Needed: 1,000 a year of the part that holds a robot's lifting nut above its arm. A belt turns the nut, and the shaft through it moves up and down.
- Datum: shaft axis, z = 0 on the floor of a 72 H7 recess in the cast arm, 3 mm deep. That floor is a horseshoe, about 60 mm wide inside and open toward −x. The recess is coaxial with a second nut below, so it must centre this one.
- The nut's bearing has a 36 mm ring, 10 long, under a 48 mm flange that rests at z 19, with four M3 on 42.
- A belt pulley hangs under the nut from z −6 to 7, 30 mm across with its belt. The belt comes in from −x.
- The belt's motor and plate, from z 7 up, come as near as x −26.4 when it is slackened.
- Thrust: 400 N either way.

The recess has to centre the nut over the one below, so the rim that fits it and the bearing's 36 H7 seat must share an axis. I turn both in one chucking from 6061 bar, then mill the rest.

The shape is an upturned cup, 72 mm across and 19 mm high. Its roof is 8 mm thick and takes the bearing's four M3 threads. The bore of 58 mm clears the pulley and its belt widely and leaves a 7 mm wall, which stands on the recess's floor and has room for four long M3 screws down into the arm. They share 400 N, and the two nearest the opening take about 170 N each.

On the −x side I cut the wall away below the roof, from x −18 outward, so the belt comes in freely. A flat over the full height at x −26 lets the motor slide forward to slacken the belt, with 0.4 mm left.

The model, in build123d:

```python
"""Nut housing."""

import math
from typing import NamedTuple
from build123d import *

DOWN = (Align.CENTER, Align.CENTER, Align.MAX)
PITCH = {3: 0.5, 4: 0.7, 5: 0.8, 6: 1, 8: 1.25}  # ISO 261 coarse threads
CLEAR = {3: 3.4, 4: 4.5, 5: 5.5, 6: 6.6, 8: 9}  # ISO 273 clearance holes
REAM_STOCK, REAM_PAST = 0.2, 0.6  # a reamed hole is drilled this much smaller and deeper
LEAD_IN = 0.5  # chamfer of bores, spigots and shaft ends


class Holes(NamedTuple):
    """Like holes in a face that looks along out, at that level. Spots are the other two coordinates, in the order x, y, z."""

    out: str
    level: float
    spots: list
    d: float
    depth: float
    tap: str = ""  # "blind" or "through"
    head: tuple = (0, 0)  # counterbore: diameter, depth
    sink: float = 0  # countersink diameter
    reamed: bool = False
    run_out: float = 3  # pitches that the core goes past a blind thread

    def places(self, lift=0.0):
        """A location over each hole, lift above the face, with z pointing out."""
        k, sign = "XYZ".index(self.out[1]), int(self.out[0] + "1")
        way = tuple(sign * (i == k) for i in range(3))
        return [Plane((*spot[:k], self.level + sign * lift, *spot[k:]), z_dir=way).location for spot in self.spots]

    def seats(self):
        """Where the screw heads bear."""
        return self.places(-self.head[1])


def polar(r, degrees):
    return r * math.cos(math.radians(degrees)), r * math.sin(math.radians(degrees))


def bolt_circle(d, count, start=0):
    return [polar(d / 2, start + k * 360 / count) for k in range(count)]


FRAME_STEPS = [(0, -5), (18, -4.4), (26, 0.4), (34, 0.1)]  # of the cast arm: height above its underside, growth of its outline; only the last height, the arm's top, is used here
FRAME_TOP = FRAME_STEPS[3][0]
RING_D = 36
RING_SPOTS = bolt_circle(42, 4, 45)
SCREW_SEAT = 50
HOUSING_D, HOUSING_BORE, HOUSING_ROOF, HOUSING_MOUTH, HOUSING_BACK = 72, 58, 8, -18, -26
HOUSING_FOOT = FRAME_TOP - 3  # in an H7 recess that is bored with the spline nut's seat
HOUSING_HEIGHT = SCREW_SEAT - HOUSING_FOOT
HOUSING_HOLES = Holes("+Z", HOUSING_HEIGHT, [polar(33, a) for a in (-99, -33, 33, 99)], CLEAR[3], HOUSING_HEIGHT)
HOUSING_TAPS = Holes("+Z", HOUSING_HEIGHT, RING_SPOTS, 3, HOUSING_ROOF, "through")


def drill(*groups):
    """Cuts the holes in the piece that is being built. A blind thread is drilled deeper by its run-out."""
    for holes in groups:
        with Locations(*holes.places()):
            Cylinder(holes.d / 2, holes.depth, align=DOWN, mode=Mode.SUBTRACT)
            if holes.tap == "blind":
                Cylinder((holes.d - PITCH[holes.d]) / 2, holes.depth + holes.run_out * PITCH[holes.d], align=DOWN, mode=Mode.SUBTRACT)
            if holes.reamed:
                Cylinder((round(holes.d) - REAM_STOCK) / 2, holes.depth + REAM_PAST, align=DOWN, mode=Mode.SUBTRACT)
            if holes.head[0]:
                Cylinder(holes.head[0] / 2, holes.head[1], align=DOWN, mode=Mode.SUBTRACT)
            if holes.sink:
                Cone(holes.d / 2, holes.sink / 2, (holes.sink - holes.d) / 2, align=DOWN, mode=Mode.SUBTRACT)


def turned(profile):
    """The solid of revolution of a closed profile of (radius, z)."""
    with BuildPart() as blank:
        with BuildSketch(Plane.XZ):
            with BuildLine():
                Polyline(*profile, close=True)
            make_face()
        revolve(axis=Axis.Z)
    return blank.part


def housing_profile():
    r, bore, top, roof = HOUSING_D / 2 - 0.005, RING_D / 2, HOUSING_HEIGHT, HOUSING_HEIGHT - HOUSING_ROOF
    return [(r - LEAD_IN, 0), (r, LEAD_IN), (r, top - LEAD_IN), (r - LEAD_IN, top), (bore + LEAD_IN, top), (bore, top - LEAD_IN), (bore, roof), (HOUSING_BORE / 2, roof), (HOUSING_BORE / 2, 0)]


def way(frame, x=0, y=0, z=1):
    return [round(v, 6) + 0.0 for v in (frame * Pos(x, y, z)).position - frame.position]


with BuildPart() as housing:
    add(turned(housing_profile()))
    with Locations((HOUSING_MOUTH, 0)):  # the lift belt comes in here
        Box(HOUSING_D, HOUSING_D, HOUSING_HEIGHT - HOUSING_ROOF, align=(Align.MAX, Align.CENTER, Align.MIN), mode=Mode.SUBTRACT)
    with Locations((HOUSING_BACK, 0)):  # room for the lift motor to slacken it
        Box(HOUSING_D, HOUSING_D, HOUSING_HEIGHT, align=(Align.MAX, Align.CENTER, Align.MIN), mode=Mode.SUBTRACT)
    drill(HOUSING_HOLES, HOUSING_TAPS)

result = housing.part
```
